The hollow nylon beam in each of a drone's two skids has thin flanks that get scraped in loading and on rough ground. A guard is wanted on both flanks of each beam: four an aircraft, 400 a year. The datum is the midpoint between two screw posts inside the flank, 26 mm to either side, made for 2.9 mm thread-forming screws. The flank is 346 mm long, centred on the datum, and reaches 17 mm below this line and 11 mm above it, falling to 6 mm over the last 45 mm at either end; its edges are rounded, by 3 mm at the bottom and 7 mm at the top. Shallow grooves cross the flank 74 mm to either side of the datum, and a raised band crosses it 158 mm from the datum at one end. Skids get wet and muddy. The guard bears no landing load and should add little mass or width.

The guard only has to be harder than the nylon behind it and lie flat, so a laser-cut blank of 1 mm 6061 is enough. It needs no bend and no tool. Tumbling takes off the sharp edge, and anodising protects it from the wet.

It is 114 mm long, which keeps it between the grooves, and 18 mm high. I set it 4.5 mm below the screw line, so that it covers from 13.5 mm below to 4.5 mm above. That is nearly all of the flat part's height; the top edge lies 0.5 mm over the start of the upper rounding. Lengthwise it guards only the middle third of the flank: 116 mm of nylon at either end stays bare and can still be scraped. To guard the ends too, the blank must grow to 310 mm, which stops it 3 mm short of the raised band and leaves 18 mm bare at either end. It can lie across the shallow grooves. Its top corners must be cut down by 3 mm over the last 27 mm, where the flank gets lower. The beam needs two more posts, 115 mm to either side of the datum, and the holes over them must be slots, as nylon grows more than aluminium in the heat. Each guard then weighs 15 g instead of 5.5 g.

Two 3.4 mm holes, 52 mm apart, clear the 2.9 mm screws. The corners have a 2 mm radius, so they don't catch on grass or clothing.

CAD program (CadQuery, mm):

```python
"""Skid plate."""

import cadquery as cq

SIDES = (1, -1)
CLEAR = {2: 2.4, 2.2: 2.6, 2.5: 2.9, 2.9: 3.4, 3: 3.4, 4: 4.5}  # clearance holes
SKID_PLATE = (114, 18, 1)
SKID_SCREW = 26

plate = (
    cq.Workplane("XY")
    .box(*SKID_PLATE, centered=(True, True, False))
    .edges("|Z")
    .fillet(2)
    .translate((0, -4.5, 0))
)
holes = (
    cq.Workplane("XY")
    .pushPoints([(s * SKID_SCREW, 0) for s in SIDES])
    .circle(CLEAR[2.9] / 2)
    .extrude(SKID_PLATE[2])
)

result = plate.cut(holes)
```
